- Two of these blocks guide a brush carriage up and down two fixed rods. There are two carriages in a product, so 1,200 blocks are needed a year.
- Datum: rod axis, at the mid-height of the carriage board.
- Rod: 16 mm, hard-chromed, upright. The rods are not oiled in service.
- Board: 8 mm thick, its face 16 mm from the rod axis, with 5.5 mm holes 14 mm either side of the axis and 20 mm above and below the datum.
- Rubber buffers, 28 mm across, sit round the rod with their faces 454 mm apart. The block must meet them when the carriage is 197 mm above or below the middle.
- Speed is 67 mm/s. If the carriage is blocked, a chain pulls each block along the rod with up to 122 N, 69 mm from the rod axis measured square to the board; sideways the two pulls balance. The block must not jam under this pull.
- Surroundings: indoor air up to 40 °C, some dust.

Sliding dry on chromed steel suits nylon. The block is a plain cuboid of cast PA6, sawn from bar, then reamed and tapped in a jig.

The buffers set its length: 454 − 2 × 197 = 60 mm. That length also guards against jamming, which is still to be tested. A pull 69 mm off the axis locks a guide when friction reaches length / (2 × lever), here 60 / 138 = 0.43. A block of 30 mm would lock at 0.22, which dry nylon on steel can reach.

The bore is 16.2 mm, 0.2 mm over the rod. The section of 40 × 32 mm covers the whole 28 mm buffer and puts the bore in the middle of the depth, 16 mm from the board.

Four M5 threads enter from the board's side. The bore begins only 7.9 mm below that face, but the threads pass 3.4 mm beside it. They can therefore be 15 mm deep, three diameters, which nylon needs more than metal does.

The model, in CadQuery:

```python
"""Guide block."""

import cadquery as cq

PITCH = {3: 0.5, 4: 0.7, 5: 0.8, 6: 1, 8: 1.25, 10: 1.5, 12: 1.75, 22: 1.5}
TAP_DRILL = {3: 2.5, 4: 3.3, 5: 4.2, 6: 5, 8: 6.8, 10: 8.5}
ROD_D = 16
ROD_Y = 92
BOARD_Y = 108
BOARD_H = 60
GUIDE_W, GUIDE_BORE, GUIDE_SCREWS = 40, ROD_D + 0.2, (28, 40)


def tap(body, size, depth, spacing):
    """A blind thread; its core hole goes three pitches deeper."""
    return (
        body.rarray(*spacing, 2, 2)
        .circle(size / 2)
        .cutBlind(depth)
        .rarray(*spacing, 2, 2)
        .circle(TAP_DRILL[size] / 2)
        .cutBlind(depth + 3 * PITCH[size])
    )


def make_guide_block():
    half = BOARD_Y - ROD_Y
    guide = (
        cq.Workplane("XY")
        .box(GUIDE_W, 2 * half, BOARD_H)
        .faces(">Z")
        .workplane()
        .hole(GUIDE_BORE)
        .copyWorkplane(cq.Workplane("XZ", origin=(0, half, 0)))
    )
    return tap(guide, 5, 15, GUIDE_SCREWS)


result = make_guide_block()
```
